A cabinet lock shows its status through a slot in the rounded top of its black housing. Design the piece that brings the light there.

Measure from the front face and top edge of the circuit board inside. The board is 1.6 mm thick. Its LEDs sit on the rear face and shine upward, centred 1.1 mm behind that face. The slot has round ends and is centred 1.7 mm above the board's edge. It measures 28.6 x 2.7 mm at 3.5 mm behind the board's front and narrows forward by 1° a side. The housing's outer surface there has an 11 mm radius about an axis 3.5 mm behind the board's front and 5.4 mm below its edge; the wall is 2 mm thick.

The piece must not fall out or be pushed in. Use is indoors at 0 to 50 °C. We need 10,000 a year.

Light leaves the LEDs upward behind the board and has to come out forward, so the pipe turns it once. A 45° facet at the rear does this without a mirror coating, because clear polycarbonate reflects fully beyond about 39°.

The body follows the slot with 0.1 mm of play all round and the same 1° draft. Its front is cut to the housing's 11 mm radius, so it ends flush.

A lip 24.6 mm wide and 3 mm thick hangs 1.8 mm below the board's top edge, 0.1 mm in front of the board. It is too tall for the slot, so the pipe cannot come out forward, and the board stops it from being pushed in. No glue or screw is needed. The lip's thickness brings it within 0.2 mm of the wall at the slot's lower edge. A lip 1.8 mm thick would end 1.4 mm short of the wall, and the pipe could slide that far forward, stand proud and carry its facet off the middle of the LEDs.

The pipe is injection-moulded, with the gate on an end that the housing hides.

CAD program (OpenSCAD, mm):

```openscad
// Top light pipe. Its rear facet turns the light forward; its lip lies in front of the board.
//
// x points forward and z up; the board's front face is x = 21 and its top edge z = 268.7.

$fn = 96;

SHOULDER = 25.5;
FRONT = 28.5;
DRAFT = 1;
CORNER_R = 8;
BROW_X = SHOULDER - CORNER_R;  // centre of the rounded top
BROW_Z = 263.3;
PAD_W = 34.2;
TOP_LIGHT_W = 28.6;
TOP_LIGHT_H = 2.7;
TOP_LIGHT_Z = 270.4;
LIP_T = 3;  // ends 0.2 short of the wall at the slot's lower edge
PLAY = 0.2;
BOARD_T = 1.6;
READER_X = 21;
READER = [182, 268.7];

lip = READER_X + 0.1;

// The window is full size at BROW_X and has narrowed by its draft at the lip
narrowing = 2 * (lip - BROW_X) * tan(DRAFT);
pipe_w = TOP_LIGHT_W - PLAY - narrowing;
pipe_h = TOP_LIGHT_H - PLAY - narrowing;

// Slot-shaped bar along z that narrows by its draft
module drafted_slot(length) {
    hull()
        for (side = [-1, 1])
            translate([0, side * (pipe_w - pipe_h) / 2, 0])
                cylinder(h = length, r1 = pipe_h / 2, r2 = pipe_h / 2 - length * tan(DRAFT));
}

// Front of the pipe, rounded to follow the brow
module brow() {
    translate([BROW_X, 0, BROW_Z])
        rotate([90, 0, 0])
            cylinder(h = 2 * PAD_W, r = FRONT - BROW_X, center = true, $fn = 192);
}

// Rear of the pipe, cut off by the 45 degree facet
module behind_facet() {
    translate([READER_X - BOARD_T - 1.1, 0, TOP_LIGHT_Z])
        rotate([90, 0, 0])
            linear_extrude(height = 2 * PAD_W, center = true)
                polygon([[-3, -3], [3, 3], [-3, 3]]);
}

module pipe() {
    difference() {
        intersection() {
            // Widest at the lip, drafted towards both ends
            translate([lip, 0, TOP_LIGHT_Z])
                hull() {
                    rotate([0, 90, 0]) drafted_slot(FRONT - lip);
                    rotate([0, -90, 0]) drafted_slot(4.2);
                }
            brow();
        }
        behind_facet();
    }
}

// Lip in front of the board
lip_z0 = READER[1] - 1.8;
lip_w = TOP_LIGHT_W - 4;
lip_h = TOP_LIGHT_Z - lip_z0;

module lip_strip() {
    lip_narrowing = 2 * LIP_T * tan(DRAFT);
    translate([lip, 0, (lip_z0 + TOP_LIGHT_Z) / 2])
        rotate([0, 90, 0])
            linear_extrude(height = LIP_T,
                           scale = [1 - lip_narrowing / lip_h, 1 - lip_narrowing / lip_w])
                square([lip_h, lip_w], center = true);
}

union() {
    pipe();
    lip_strip();
}
```
